A laboratory balance stands on four feet, each turned by a hand wheel to level it on benches that slope by up to 10 mm per metre. The wheel drives an M6 × 30 hexagon bolt, thread upward, whose head is 10 mm across flats and lies between 2.5 and 6.5 mm above the top of a 12 mm pad under the wheel; fingers apply up to about 100 N mm, and one foot may carry 45 N (7 kg and a 20 N push, shared by two feet). Around the bolt there is room for a radius of 19 mm under a roof 14 mm above the pad's top, of which 3 mm must stay free for levelling; spilt water and ethanol reach it, and 12,000 are needed a year.

The wheel must turn the bolt without slipping and pass the balance's weight from its head to the pad. I mould it in PA6 around the bolt. The head is enclosed on all sides, so it can neither turn nor pull out, and no assembly step is needed for 12,000 pieces. Under the head lie 2.5 mm of nylon; 45 N on its 87 mm² is 0.5 MPa.

A diameter of 36 mm brings 100 N mm down to 100 / 18 = 5.6 N at the fingertips. The rim has 24 grooves, 1 mm deep, for grip. With a 1 mm pitch, one groove is 0.04 mm of height.

The wheel is 9 mm high, which leaves 5 mm under the roof. Solid, it would sink and warp, so a ring-shaped pocket from above leaves a 2.5 mm floor, a rim under 4 mm thick and a 16 mm hub round the bolt's head.

The model, in build123d:

```python
"""Foot wheel."""

from math import radians, tan
from build123d import *

WHEEL_D, WHEEL_H = 36, 9
PAD_H = 3
STUD_Z = 9.5
STUD_L = 30
LOW, HIGH = (Align.CENTER, Align.CENTER, Align.MIN), (Align.CENTER, Align.CENTER, Align.MAX)


def boss(x, y, d, z0, z1, slant=1):
    """A round boss or core pin, d across at z0, that narrows toward z1."""
    way = Plane((x, y, z0), z_dir=(0, 0, z1 - z0))
    return Solid.make_cone(d / 2, d / 2 - abs(z1 - z0) * tan(radians(slant)), abs(z1 - z0), way) if slant else Solid.make_cylinder(d / 2, abs(z1 - z0), way)


def make_foot_bolt():
    with BuildPart() as bolt:  # ISO 4017 M6 x 30
        with BuildSketch():
            RegularPolygon(5, 6, major_radius=False)
        extrude(amount=4)
        Cylinder(3, STUD_L, align=HIGH)
    return bolt.part


BOLT_IN_WHEEL = Location((0, 0, STUD_Z - PAD_H), (180, 0, 0))

with BuildPart() as wheel:
    add(boss(0, 0, WHEEL_D, WHEEL_H, 0, 1))
    with PolarLocations(WHEEL_D / 2 + 0.4, 24, 7.5):
        Cone(1.6, 1.4, WHEEL_H, align=LOW, mode=Mode.SUBTRACT)
    add(boss(0, 0, WHEEL_D - 7.5, WHEEL_H, 2.5, 1) - boss(0, 0, 16, 2.5, WHEEL_H, 1), mode=Mode.SUBTRACT)
    add(make_foot_bolt().moved(BOLT_IN_WHEEL), mode=Mode.SUBTRACT)

result = wheel.part
```
